- Job: tie the two side walls of a small robot's steel frame together beside the wheel pivots, so that cornering doesn't rack them.
- Datum: middle of the frame, z up from the ground.
- The walls' inner faces stand 129.4 mm apart. The floor's top is at z 77.3. The rib is welded to all three.
- The pivot sleeves meet the walls at z 132. Each rib takes up to 55 N m from each wall, in the rib's own plane.
- Room along the frame: 8 mm, between a motor and the battery's feet.
- Rain water that gets in must run along the floor to the drains.
- 200 a year.

Only 8 mm of length is free, so the rib is a flat plate across the frame: 2.28 mm S355, laser cut, with no bend. It is 129.4 mm wide and rises to z 200, well past the pivots at 132, so each wall is held above and below the point where the moment enters.

A window leaves a frame 23 mm wide all round and saves about 0.11 kg. The 55 N m split up and down the upright: 27,500 / (2.28 x 23² / 6) = 137 MPa, without counting the wall's help. S355 yields at 355. The stress peaks at the window's corners: in a bend 23 mm deep with an inner radius of 10 mm it rises about 1.6 times, to 217 MPa, which still holds.

The two lower corners are cut off by 10 mm. Water passes through these gaps along the floor, and they keep the welds out of the corner.

CAD program (build123d, mm):

```python
"""Rib. Ties the two walls together beside the pivots; water passes its corners.

Drawn flat: x runs across the frame, y up from the ground, z through the sheet."""

from build123d import *

STEEL = 2.28
RAIL_Y = 67
FLOOR_Z = 75
FLOOR_TOP = FLOOR_Z + STEEL
RIB_TOP = 200


def both_sides(half):
    """A half outline (across, up) with its mirror image."""
    return [*half, *((-a, b) for a, b in reversed(half) if a)]


def figure(points, radius=0.0, grow=0.0):
    """A polygon with rounded corners, grown all round."""
    if sum(a[0] * b[1] - a[1] * b[0] for a, b in zip(points, [*points[1:], points[0]])) < 0:
        points = points[::-1]
    with BuildSketch() as shape:
        Polygon(*points, align=None)
        if radius:
            fillet(shape.vertices(), radius)
        if grow:
            offset(amount=grow)
    return shape.sketch


def prism(view, shape, start=-450.0, end=450.0):
    """A sketch run square to its view."""
    with BuildPart() as solid:
        with BuildSketch(view.offset(start)):
            add(shape)
        extrude(amount=end - start)
    return solid.part


half = RAIL_Y - STEEL
with BuildPart() as rib:
    add(prism(Plane.XY, figure(both_sides([(half - 10, FLOOR_TOP), (half, FLOOR_TOP + 10), (half, RIB_TOP)])), 0, STEEL))
    add(prism(Plane.XY, figure(both_sides([(half - 23, FLOOR_TOP + 23), (half - 23, RIB_TOP - 23)]), 10), 0, STEEL), mode=Mode.SUBTRACT)

result = rib.part
```
